- Lets cut plastic out of a granulator's chamber only once the chips are small enough: under 12 mm, at 120 kg/h.
- Datum: the rotor's axis; "below" means away from the hopper.
- Rotor knives: 300 long, sweeping a radius of 130 mm.
- Cradle: two arcs of 140.15 mm radius, each 10 wide, 300 apart over their outer faces. At the lowest point each has a tooth 20 wide that rises to a radius of 135.
- Beams cover the cradle's two ends. Their undersides are 58 mm below the axis and start 124 mm to each side of it.
- End walls: 302 apart.
- A packed chamber drags the screen round with up to 3.3 kN, the motor's peak at the knives.
- One person lifts it out by hand at each colour change, several times a week.
- 150 a year.

Chips must stay under 12 mm, so the holes are 10 mm; a long sliver can still pass end on, which is to be tested. There are 347, staggered at 16 mm pitch with 6 mm of metal between them. They stop short of the cradle's arcs, where they would be covered.

I pierce 5 mm S355 by laser in the flat and roll it to an inside radius of 135. That shares the 10 mm between knives and cradle equally: 5 for the sheet, 5 for chips to travel in. The wrap is 129 degrees, as far as the beams allow. Its ends lie about 1 mm under them, so the screen can hardly lift and no large chip slips past.

A notch 21 wide in each side fits over the cradle's tooth and stops the screen from creeping round: 3,300 / (2 x 10 x 4.4) = 38 N/mm² on the notches' edges, where the edge breaks leave 4.4 of the sheet's 5 mm to bear. It weighs about 2.6 kg, an easy lift for one hand. Edges as sharp as the laser leaves them can cut that hand, so the blank is brushed on both faces before rolling, to break all edges by about 0.3 mm. The model shows this on the outline and the notches, but not at the holes.

The model, in build123d:

```python
"""Screen."""

from math import cos, degrees, radians, sin
from build123d import *

UP = (0, 0, 1)
RIGHT = (1, 0, 0)
BACK = (0, 1, 0)
CUT = Mode.SUBTRACT


def at(x, y, z, way=UP):
    """A place on a face, its z axis pointing out of the work."""
    return Location(Plane((x, y, z), x_dir=Vector(BACK).cross(Vector(way)) if way[0] or way[2] else RIGHT, z_dir=way))


def polar(r, angle, about=(0, 0)):
    return about[0] + r * cos(radians(angle)), about[1] + r * sin(radians(angle))


def rolled(radius, t, start, end, centre=(0, 0)):
    """The section of rolled sheet, by its inside radius and the angles of its ends."""
    with BuildSketch(mode=Mode.PRIVATE) as sketch:
        with BuildLine():
            inner, outer = (ThreePointArc(*[polar(r, a, centre) for a in (start, (start + end) / 2, end)]) for r in (radius, radius + t))
            Line(inner @ 0, outer @ 0)
            Line(inner @ 1, outer @ 1)
        make_face()
    return sketch.sketch


def extrude_x(sketch, x0, x1, mode=Mode.ADD):
    """A sketch in (y, z), from x0 to x1."""
    extrude(Plane.YZ.offset(x0) * sketch, x1 - x0, dir=RIGHT, mode=mode)


def drill(places, d, depth, pointed=False):
    with Locations(*places):
        Cylinder(d / 2, depth, align=(Align.CENTER, Align.CENTER, Align.MAX), mode=CUT)
        if pointed:
            with Locations((0, 0, -depth)):
                Cone(0, d / 2, 0.3 * d, align=(Align.CENTER, Align.CENTER, Align.MAX), mode=CUT)


KNIFE_LENGTH = 300
SCREEN_R, SCREEN_THICK, SCREEN_WRAP, SCREEN_HOLE, SCREEN_PITCH, SCREEN_ROWS, SCREEN_COLUMNS = 135, 5, 129, 10, 16, 21, 17
SCREEN_HOLES = [((k - (SCREEN_COLUMNS - 1 - row % 2) / 2) * SCREEN_PITCH, (row - (SCREEN_ROWS - 1) / 2) * SCREEN_PITCH * sin(radians(60)))
                for row in range(SCREEN_ROWS) for k in range(SCREEN_COLUMNS - row % 2)]  # in the flat, from its middle
CHEEK = 10
SCREEN_NOTCH = (CHEEK + 1, 21)
EDGE_BREAK = 0.3  # the blank is brushed on both faces before rolling, as hands lift the screen out

holes = [Rot(degrees(arc / (SCREEN_R + SCREEN_THICK / 2)), 0, 0) * at(x, 0, 1 - SCREEN_R) for x, arc in SCREEN_HOLES]
notch = degrees(SCREEN_NOTCH[1] / (2 * SCREEN_R + SCREEN_THICK))
with BuildPart() as part:
    extrude_x(rolled(SCREEN_R, SCREEN_THICK, 270 - SCREEN_WRAP / 2, 270 + SCREEN_WRAP / 2), -KNIFE_LENGTH / 2, KNIFE_LENGTH / 2)
    for end in (-KNIFE_LENGTH / 2, KNIFE_LENGTH / 2 - SCREEN_NOTCH[0]):
        extrude_x(rolled(SCREEN_R - 1, SCREEN_THICK + 2, 270 - notch, 270 + notch), end, end + SCREEN_NOTCH[0], CUT)
    chamfer(part.faces().filter_by(GeomType.CYLINDER).edges(), EDGE_BREAK)  # outline and notches; the holes' edge break isn't drawn
    drill(holes, SCREEN_HOLE, SCREEN_THICK + 2)

result = part.part
```
